- Middle section of an actuator's gear case. It takes the screw's rearward thrust, 6,100 N at worst, and aligns motor and gears.
- Datum: screw axis, front joint z = 0, +z forward. Idler axis x −36, motor axis x −70.
- Screw: 35 mm thrust washer seats at z −9, inside a 45 mm brake spring; 23 mm bush, z −17 to −9.5.
- Idler bush 12 mm, z −17.5 to −9.5. Motor bearing 28 mm, z −15 to −7.
- Motor shell: 73 mm register stopping at z 10.5, gasket seat z 5.5, M5 bolts at (−95, 17.5) and (−45, −17.5).
- Tube flange: M5 at (±21.5, ±27), tapped in the flange, 4 mm dowels at (0, ±30). The screws at x 21.5 come through from the rear cover; those at x −21.5 have their heads in the gear room, seats at z −6.5.
- Rear cover, joint z −18.6: M5 at (−62, ±28.5) and (−98.5, 0), 7 mm sleeves at (21.5, ±27).
- Air must pass from brake to gears to motor.
- Outdoors, pressure-washed. 20,000 a year.

Three shaft axes, two joints and a motor seat in one piece, 20,000 times a year, point to a die casting in A380. Only joints, seats, bores and holes are milled. One bearing bore of each of the three shafts lies in this one casting, at gear centres of 36 and 34 mm.

The thrust washer bears between 35 mm and the 23 mm bore, an area of 547 mm², so 6,100 N gives 11 MPa. Behind that seat the pocket's floor is 5.5 mm thick, and the bush boss stiffens its middle. Elsewhere the front wall is 4 mm. A web ties the idler boss to the pocket.

The motor sits on a raised ring with a 72.9 mm spigot. The spigot's end face stops the shell, so metal and not the gasket sets the joint.

Outer walls have 1.2° of draft and the gear room 2.5°. The cover's screw holes are blind. Two 3 mm holes pass the air, one beside the thrust washer and one into the motor.

CAD program (build123d, mm):

```python
"""Gear housing."""

import math
from build123d import *

CENTRES = 70  # screw axis to motor axis
CASE_H, CASE_END, CORNER_X, CORNER_R, FLANGE_SIDE = 71, 35.5, 25.5, 4, 30.5
COVER_Z = -19
JOINT = 0.4
RIM_Z = COVER_Z + JOINT
WALL, FRONT_WALL, BOSS_D, ROOT_R = 3, 4, 10, 0.8
FLANGE_SCREWS = [(x, y) for x in (21.5, -21.5) for y in (27, -27)]
TIE_SCREWS, INNER_SCREWS = FLANGE_SCREWS[:2], FLANGE_SCREWS[2:]
COVER_SCREWS = [(-62, 28.5), (-62, -28.5), (-98.5, 0)]
CASE_SCREWS = TIE_SCREWS + COVER_SCREWS
FLANGE_DOWELS = [(0, 30), (0, -30)]
SLEEVE_D = 7
SLEEVE_SEAT = 5.5
SCREW_D = 5
CLEAR_D = 5.5
INNER_SEAT_Z = -6.5
TAP_DEPTH = 13
COVER_TAP = 13.5
DOWEL_D = 4
DOWEL_DEPTH = 8.5
BREATHER_D, BREATHERS = 3, [(-14, 14), (-CENTRES, -23)]  # lead the air that the rod pumps to the vent
SECOND_M, PINION_TEETH, OUTPUT_TEETH = 1, 17, 55
IDLER_X = -SECOND_M * (PINION_TEETH + OUTPUT_TEETH) / 2
BOSS_Z = -17
BUSH_Z = BOSS_Z - 0.5
BUSH_L = 8
IDLER_BORE = 12
HUB_BORE = 23
THRUST_T = 4
COLLAR_T = 5
RING_WEB = 7.5
LINING_T = 1.5
BRAKE_MID_Z = 6.5
POCKET_D = 46
RING_OFFSET = COLLAR_T / 2 + LINING_T
BRAKE_FRONT_Z, BRAKE_REAR_Z = (BRAKE_MID_Z + way * (RING_OFFSET + RING_WEB + THRUST_T) for way in (1, -1))
MOTOR_D = 77
MOTOR_JOINT = 1.6
MOTOR_SEAT_Z = 5.5
SHELL_Z = MOTOR_SEAT_Z + MOTOR_JOINT
BOLT_R = 30.5
BOLT_ANGLE = 145
REGISTER_D = 73
SPIGOT_D = 72.9
REGISTER_L = 3.4
SPIGOT_Z = SHELL_Z + REGISTER_L
DRIVE_BEARING = (12, 28, 8)
DRIVE_BEARING_Z = -15


def polar(radius, angle):
    return radius * math.cos(math.radians(angle)), radius * math.sin(math.radians(angle))


MOTOR_BOLTS = [(x - CENTRES, y) for x, y in (polar(BOLT_R, BOLT_ANGLE), polar(-BOLT_R, BOLT_ANGLE))]


def circles(d, z=0, places=((0, 0),)):
    with BuildSketch(Plane.XY.offset(z)) as sketch:
        with Locations(*places):
            Circle(d / 2)
    return sketch.sketch


def case_outline(flange=False, inset=0, bosses=(), boss_d=BOSS_D):
    """The gear case seen from the front, or only its tube flange. With an inset it is the room inside, less the bosses on the wall."""
    top = CASE_H / 2
    back, nose = (-CORNER_X, -FLANGE_SIDE) if flange else (-CENTRES, -CENTRES - top)
    with BuildSketch() as sketch:
        with BuildLine():
            ThreePointArc((CORNER_X, -top), (CASE_END, 0), (CORNER_X, top))
            Line((CORNER_X, top), (back, top))
            ThreePointArc((back, top), (nose, 0), (back, -top))
            Line((back, -top), (CORNER_X, -top))
        make_face()
        fillet(sketch.vertices().filter_by(lambda v: abs(v.X) < CASE_END), CORNER_R)
        if inset:
            offset(amount=-inset)
        for x, y in bosses:
            outward = math.degrees(math.atan2(y, x - (0 if flange else min(max(x, -CENTRES), 0))))
            with Locations(Location((x, y), outward) * Pos(boss_d, 0)):
                SlotCenterToCenter(2 * boss_d, boss_d, mode=Mode.SUBTRACT)
        if bosses:
            offset(amount=-1.8)
            offset(amount=1.8)  # rounds the inside corners
    return sketch.sketch


def inside_corners(part, z):
    """Where walls and bosses rise from the floor at z."""
    return part.edges().filter_by_position(Axis.Z, z - 0.01, z + 0.01).filter_by(Edge.is_interior)


motor, idler = [(-CENTRES, 0)], [(IDLER_X, 0)]
with BuildPart() as part:
    extrude(case_outline(), -RIM_Z, dir=(0, 0, -1), taper=1.2)
    extrude(Pos(Z=RIM_Z) * case_outline(False, WALL, CASE_SCREWS), -RIM_Z - FRONT_WALL, dir=(0, 0, 1), taper=2.5, mode=Mode.SUBTRACT)
    # Bosses inside: brake pocket, screw bush, idler bush, motor bearing, screw and dowel pads
    for d, places, z in ((POCKET_D + 7.5, [(0, 0)], BRAKE_REAR_Z - 5.5), (HUB_BORE + 9, [(0, 0)], BOSS_Z), (IDLER_BORE + 8, idler, BOSS_Z),
                         (DRIVE_BEARING[1] + 8, motor, DRIVE_BEARING_Z - WALL), (BOSS_D + 2, INNER_SCREWS + MOTOR_BOLTS[1:], INNER_SEAT_Z),
                         (BOSS_D - 1.5, MOTOR_BOLTS[:1], INNER_SEAT_Z), (BOSS_D, FLANGE_DOWELS, -DOWEL_DEPTH - 3)):
        extrude(circles(d, -2, places), z + 2, taper=2.6)
    with BuildSketch(Plane.XY.offset(-2)):
        with Locations((IDLER_X + 10, 0)):
            Rectangle(7, 11)
    extrude(amount=BRAKE_REAR_Z - 3, taper=2.6)  # web from the idler boss to the pocket
    # Motor seat with its spigot
    extrude(circles(MOTOR_D, 0, motor), MOTOR_SEAT_Z, taper=2.5)
    extrude(circles(SPIGOT_D, MOTOR_SEAT_Z, motor), SPIGOT_Z - MOTOR_SEAT_Z)
    extrude(circles(REGISTER_D - 6, SPIGOT_Z, motor), -SPIGOT_Z, taper=3.3, mode=Mode.SUBTRACT)
    extrude(circles(BOSS_D, 0, MOTOR_BOLTS), SPIGOT_Z, taper=3.3)
    # Bores and holes
    extrude(circles(POCKET_D + 1), BRAKE_REAR_Z, taper=3.3, mode=Mode.SUBTRACT)
    extrude(circles(HUB_BORE), RIM_Z, mode=Mode.SUBTRACT)
    extrude(circles(IDLER_BORE, BUSH_Z, idler), BUSH_L, mode=Mode.SUBTRACT)
    extrude(circles(IDLER_BORE - 2, BUSH_Z + BUSH_L, idler), 2.5, taper=8, mode=Mode.SUBTRACT)
    extrude(circles(DRIVE_BEARING[1], 0, motor), DRIVE_BEARING_Z, mode=Mode.SUBTRACT)
    extrude(circles(DRIVE_BEARING[1] - 4, 0, motor), RIM_Z, mode=Mode.SUBTRACT)
    extrude(circles(CLEAR_D, 0, FLANGE_SCREWS), RIM_Z, mode=Mode.SUBTRACT)
    extrude(circles(BREATHER_D, 0, BREATHERS), RIM_Z, mode=Mode.SUBTRACT)
    extrude(circles(SCREW_D, RIM_Z, COVER_SCREWS), COVER_TAP + 1.5, mode=Mode.SUBTRACT)
    extrude(circles(SCREW_D, SPIGOT_Z, MOTOR_BOLTS), -TAP_DEPTH - 1.5, mode=Mode.SUBTRACT)
    extrude(circles(SLEEVE_D, RIM_Z, TIE_SCREWS), SLEEVE_SEAT, mode=Mode.SUBTRACT)
    extrude(circles(DOWEL_D, 0, FLANGE_DOWELS), -DOWEL_DEPTH, mode=Mode.SUBTRACT)
    for floor in (0, -FRONT_WALL, BRAKE_REAR_Z - 5.5):
        fillet(inside_corners(part, floor), ROOT_R)

result = part.part
```
